A guide robot watches for stair edges with distance sensors that look down through windows in a 3 mm ceiling plate; this part holds one sensor on top of that plate. Take radii from the robot's axis and heights from the plate's upper face. The beam crosses that face at radius 222 mm and leans inward 50 degrees from plumb as it rises. The sensor is an M12 barrel, 50 mm long, starting 8 mm up the beam, with two nuts 17 mm across flats and 4 mm thick. At radius 168 mm the plate has a slot, 4.4 mm radially by 26.4 mm across. The robot's skirt closes in from radius 236 mm at the plate to 217 mm at 35 mm height. Sensor and nuts weigh 26 g. Indoor use, 600 a year.

Only the aim matters here, since the load is a quarter of a newton. I use one piece with a flat foot and a leaning wall square to the beam, so the two nuts clamp the barrel at the right angle with nothing to adjust.

Sintered PA12 gives the slanted wall, foot and peg together without a tool. Wall and foot are 4 mm thick and 26 mm wide, with a 4 mm radius in the corner between them. The wall's lower face sits 26 mm up the beam and has a 12.5 mm hole. Its top reaches radius 210 mm at about 27 mm height, clear of the skirt.

The 30 mm foot is glued down. A peg under it, 4 × 26 mm, enters the slot with 0.2 mm of play a side and keeps the beam from turning while the glue sets. It is 2.5 mm long, so it stays 0.5 mm above the plate's underside.

CAD program (FreeCAD, mm):

```python
"""Sensor holder. The robot's axis is z, the holder's radius runs along +x, and the plate's upper face is at z = 255."""

import math
import FreeCAD as App
import Part
from FreeCAD import Vector

LEAD_IN = 0.5
SLOT_TOP = 255
DROP_SENSOR = (12, 50)
FRONT_DROP_R = 222
FRONT_DROP_TILT = 50
HOLDER_W, HOLDER_T, HOLDER_UP, HOLDER_FOOT, HOLDER_PEG = 26, 4, 26, 30, (168, 4, 2.5)  # its wall stands so far up the beam; the peg's radius, width and length


def sin(angle):
    return math.sin(math.radians(angle))


def cos(angle):
    return math.cos(math.radians(angle))


def tan(angle):
    return math.tan(math.radians(angle))


BEAM = App.Placement(Vector(FRONT_DROP_R, 0, SLOT_TOP), App.Rotation(Vector(0, 1, 0), -FRONT_DROP_TILT))  # its z runs up the beam, into the sensor


def pierce(shape, seats, d, depth=8):
    """Round holes square to each seat, cut to that depth on both sides of it."""
    hole = Part.makeCylinder(d / 2, 2 * depth, Vector(0, 0, -depth))
    return shape.cut([hole.transformed(seat.toMatrix()) for seat in seats])


def on_wall(depth, along):
    return BEAM.multVec(Vector(along, 0, HOLDER_UP + depth))


# Pegged and glued on the ceiling plate; two nuts clamp a drop sensor in its leaning wall
peg, width, length = HOLDER_PEG
toe = on_wall(0, -HOLDER_UP / tan(FRONT_DROP_TILT))
crook = on_wall(HOLDER_T, (HOLDER_T - (HOLDER_UP + HOLDER_T) * cos(FRONT_DROP_TILT)) / sin(FRONT_DROP_TILT))
heel, tip = toe.x - HOLDER_FOOT, SLOT_TOP - length
left, right = peg - width / 2, peg + width / 2
points = [
    toe,
    on_wall(0, HOLDER_W / 2),
    on_wall(HOLDER_T, HOLDER_W / 2),
    crook,
    Vector(heel, 0, crook.z),
    Vector(heel, 0, SLOT_TOP),
    Vector(left, 0, SLOT_TOP),
    Vector(left, 0, tip + LEAD_IN),
    Vector(left + LEAD_IN, 0, tip),
    Vector(right - LEAD_IN, 0, tip),
    Vector(right, 0, tip + LEAD_IN),
    Vector(right, 0, SLOT_TOP),
    toe,
]
section = Part.Face(Part.makePolygon(points))
section.translate(Vector(0, -HOLDER_W / 2, 0))
part = section.extrude(Vector(0, HOLDER_W, 0))
part = part.makeFillet(HOLDER_T, [e for e in part.Edges if e.CenterOfMass.distanceToPoint(crook) < 0.01])
seat = BEAM * App.Placement(Vector(0, 0, HOLDER_UP), App.Rotation())
part = pierce(part, [seat], DROP_SENSOR[0] + 0.5, HOLDER_T + 1)

result = part
Part.show(result)
```
